Behind an instrument's side panel sits a rocking door latch; this part bears it and its spring; 1,500 are needed a year. Datum: the latch's upright axis at mid-height; x outwards, y back, z up, in mm.
- Latch: pad 33 high with its rim at x = 0, reaching y = 19. Trunnions 3.6 in diameter stick out 3.3 above and below it. A nose, 7 high, runs inwards to x = −8.7 between y = −27.9 and −23.9, and must stay free. A rib at y = −21.5 comes down to x = −2 at rest. It must turn 6° and no further.
- Spring: bore 5.3, at y = 12, working between x = −2 and the pad.
- Panel: screw bosses with faces at x = −2, y = −23, z = ±23.5, for 2.2 × 9.5 tapping screws from inside. Its ribs close the bearings at x = 1.9.
- Steel chassis wall at x = −4.5, from y = −17 backwards.
- A thumb's full push on the pad must not bend it. Flame class V0.

Between chassis and latch there is only a thin gap, so the body is a flat plate, 2.4 thick. It lies 0.1 off the steel wall: a hard push bends it by that much and then goes into the chassis.

The plate's outer face is at x = −2 and serves as both stops. At rest the latch's rib lies on it. When pressed, the pad's rim, 19 behind the axis, drops 2 and lands: arcsin(2/19) = 6°.

The bearings are U-shaped seats, 3.9 wide and open outwards. The latch drops in from one side, and the panel's ribs close them when the screws go in. A round peg, 4.8 across, centres the spring.

Two hollow wings reach up and down at the front to the panel's bosses and take the screws there, ahead of the chassis wall, so the heads have room. Everything draws in one direction, so the PC-ABS V0 mould needs no slides.

The model, in build123d:

```python
"""Latch housing. Two wings on a plate, which backs onto the chassis and stops the rocker both ways.
The brief's datum lies at x = 162, y = 26, z = 100.5 here; the axes point the same ways."""

import math
from build123d import *

DRAFT = 1
RIB_DRAFT = 0.6
WALL_X = 157.5
LATCH_Z = 100.5
LATCH_AXIS = (162, 26)
LATCH_SCREWS = [(3, 124), (3, 77)]
LATCH_SEAT = 160
LATCH_FOOT = WALL_X + 0.1
LATCH_H = 33
LATCH_Y = (-2, 45)
TRUNNION_D = 3.6
LATCH_SPRING_Y = 38
CUT = Mode.SUBTRACT
PLANES = {"x": (Plane.YZ, Vector(1, 0, 0)), "y": (Plane.XZ, Vector(0, 1, 0)), "z": (Plane.XY, Vector(0, 0, 1))}


def outline(points, inset=0):
    """A polygon sketch; a third number rounds that corner."""
    clockwise = sum(p[0] * q[1] - q[0] * p[1] for p, q in zip(points, [*points[1:], points[0]])) < 0
    with BuildSketch() as shape:
        Polygon(*[p[:2] for p in (points[::-1] if clockwise else points)], align=None)
        if inset:
            offset(amount=-inset, kind=Kind.INTERSECTION)
        for u, v, r in (p for p in points if len(p) == 3 and p[2] > inset):
            fillet(shape.vertices().sort_by_distance((u, v, 0))[0], r - inset)
    return shape.sketch


def raise_sketch(along, sketch, span, draft=0, mode=Mode.ADD, cove=0):
    """Extrudes a sketch from span[0] to span[1]; with draft it narrows on the way. cove rounds a pocket's corners and the edges of its floor."""
    plane, axis = PLANES[along]
    way = axis * math.copysign(1, span[1] - span[0])
    if cove:
        with BuildPart() as pocket:
            raise_sketch(along, sketch, span, draft)
            mouth = pocket.faces().sort_by(Axis((0, 0, 0), way))[0]
            fillet(pocket.edges() - mouth.edges(), cove)
        add(pocket.part, mode=mode)
        return
    faces = [Location(axis * span[0]) * (plane * face) for face in sketch.faces()]
    extrude([f if f.normal_at().dot(way) > 0 else -f for f in faces], amount=abs(span[1] - span[0]), taper=draft, mode=mode)


def prism(along, points, span, draft=0, mode=Mode.ADD, inset=0, cove=0):
    raise_sketch(along, outline(points, inset), span, draft, mode, cove)


def block(x, y, z, along="z", draft=0, mode=Mode.ADD, r=0, cove=0):
    spans = {"x": x, "y": y, "z": z}
    span = spans.pop(along)
    (u0, u1), (v0, v1) = (sorted(s) for s in spans.values())
    prism(along, [(u0, v0, r), (u1, v0, r), (u1, v1, r), (u0, v1, r)], span, draft, mode, cove=cove)


def rounds(along, centres, d, span, draft=0, mode=Mode.ADD):
    with BuildSketch() as circles:
        with Locations(*centres):
            Circle(d / 2)
    raise_sketch(along, circles.sketch, span, draft, mode)


def holes(along, centres, d, span, draft=0):
    rounds(along, centres, d, span, draft, CUT)


def about(middle, size):
    return middle - size / 2, middle + size / 2


(x, y), (low, high) = LATCH_AXIS, about(LATCH_Z, LATCH_H)
with BuildPart() as housing:
    block((LATCH_FOOT, LATCH_SEAT), (2.5, LATCH_Y[1] + 2), (low - 4.5, high + 4.5), "x", DRAFT, r=2)
    for root, length, s in ((high, 21, 1), (low, 31, -1)):
        wing = [(-2, 0.6), (12, 0.6), (12, 13), (2, length), (-2, length)]
        prism("x", [(u, root + s * v) for u, v in wing], (LATCH_FOOT, 165), DRAFT)
        prism("x", [(u, root + s * v) for u, v in wing], (165, LATCH_SEAT), DRAFT, CUT, inset=1.4)
        block((LATCH_SEAT, x + TRUNNION_D / 2), about(y, 8), (root + s * 0.3, root + s * 3.6), "x", DRAFT)
        block((165, x - TRUNNION_D / 2 - 0.1), about(y, TRUNNION_D + 0.3), (root, root + s * 4), "x", RIB_DRAFT, CUT)
    rounds("x", [(LATCH_SPRING_Y, LATCH_Z)], 4.8, (LATCH_SEAT, LATCH_SEAT + 2), 5)
    holes("x", LATCH_SCREWS, 2.4, (LATCH_FOOT, LATCH_SEAT))

result = housing.part
```
